The saddle of a machining slide rests on two hardened, ground ways. Between saddle and way lies a replaceable sliding layer, which is the part wanted here. Measure from the saddle's middle, on the way's centre line.

- Way: 50 mm wide, longer than the saddle's whole travel
- Saddle: 300 mm long, with a flat roof 53 mm wide over the way
- Space between them: 1.5 mm, adhesive included
- Oil: metered, from a 5 mm duct in the roof, 130 mm behind the middle; it must spread over most of the length and not escape straight out of the ends
- Load: 3.75 kN on each way; full feed thrust shifts it 100 mm toward one end
- Speed: up to 208 mm/s, with slow feed between
- Must be fitted to the way by hand after bonding
- Needed: 300 a year

Slow feed after rapid travel calls for a material that does not stick and slip, and hand fitting calls for a soft one. PTFE tape does both. It is filled with bronze against creep and wear, and etched on its back, since epoxy does not hold on plain PTFE. It is routed to 300 × 50, the full bearing length and the full width of the way, and scraped once bonded.

A 4 mm hole meets the oil duct. From there a zigzag groove, 3 wide and 0.7 deep, carries oil along the liner in 20 mm steps. It swings 17 mm to each side, so oil reaches most of the width as the saddle moves.

The groove ends 8.5 mm short of both ends and stays 6.5 mm inside the edges. These closed margins keep the oil in. Under the groove 0.8 mm remains.

The groove takes about 1,650 of the 15,000 mm². The rest carries a centred 3.75 kN at 0.28 MPa. Shifted by 100 mm, the load bears on the last 150 mm only, and the pressure at the end reaches about 1 MPa.

The model, in FreeCAD:

```python
"""Way liner, drawn upside down: z = 0 is bonded to the saddle's roof, and the grooved face on top runs on the way. x runs forward from the saddle's middle."""

import FreeCAD as App
import Part
from FreeCAD import Vector

WAY_IN = 45
WAY_OUT = 95
SADDLE_L = 300
LINER_T = 1.5  # with its epoxy, as scraped to the ways after bonding
OIL_X = -130
OIL_D = 4
GROOVE_W = 3
GROOVE_DEEP = 0.7
GROOVE_SWING = 17
GROOVE_STEP = 20


def oil_groove(swing):
    """The zigzag's corners. It crosses the oil hole, and stops short of the saddle's ends."""
    count = round(-2 * OIL_X / GROOVE_STEP) + 2
    return [(OIL_X + (k - 0.5) * GROOVE_STEP, swing * (-1) ** k) for k in range(count)]


def groove_face(corners, w, z):
    """The groove's outline at height z: round outside each corner and at both ends, sharp inside."""
    r = w / 2
    points = [Vector(x, y, z) for x, y in corners]
    # out along the zigzag and back again, keeping r to the left of it
    path = points + points[-2:0:-1]
    bends = []
    for i, p in enumerate(path):
        u = (p - path[i - 1]).normalize()
        v = (path[(i + 1) % len(path)] - p).normalize()
        nu = Vector(-u.y, u.x, 0)
        nv = Vector(-v.y, v.x, 0)
        if u.cross(v).z > 1e-6:
            inside = p + (nu + nv) * (r / (1 + nu.dot(nv)))
            bends.append((inside, None, inside))
        else:
            tip = (u - v).normalize()
            bends.append((p + nu * r, p + tip * r, p + nv * r))

    edges = []
    for (start, middle, end), following in zip(bends, bends[1:] + bends[:1]):
        if middle is not None:
            edges.append(Part.Arc(start, middle, end).toShape())
        edges.append(Part.LineSegment(end, following[0]).toShape())
    return Part.Face(Part.Wire(edges))


width = WAY_OUT - WAY_IN
swing = GROOVE_SWING
back = 0
fore = 0

corners = oil_groove(swing)
tape = Part.makeBox(
    back + SADDLE_L + fore, width, LINER_T, Vector(-SADDLE_L / 2 - back, -width / 2, 0)
)
groove = groove_face(corners, GROOVE_W, LINER_T - GROOVE_DEEP)
tape = tape.cut(groove.extrude(Vector(0, 0, GROOVE_DEEP)))
tape = tape.cut(Part.makeCylinder(OIL_D / 2, LINER_T, Vector(OIL_X, 0, 0)))

result = tape.removeSplitter()
Part.show(result)
```
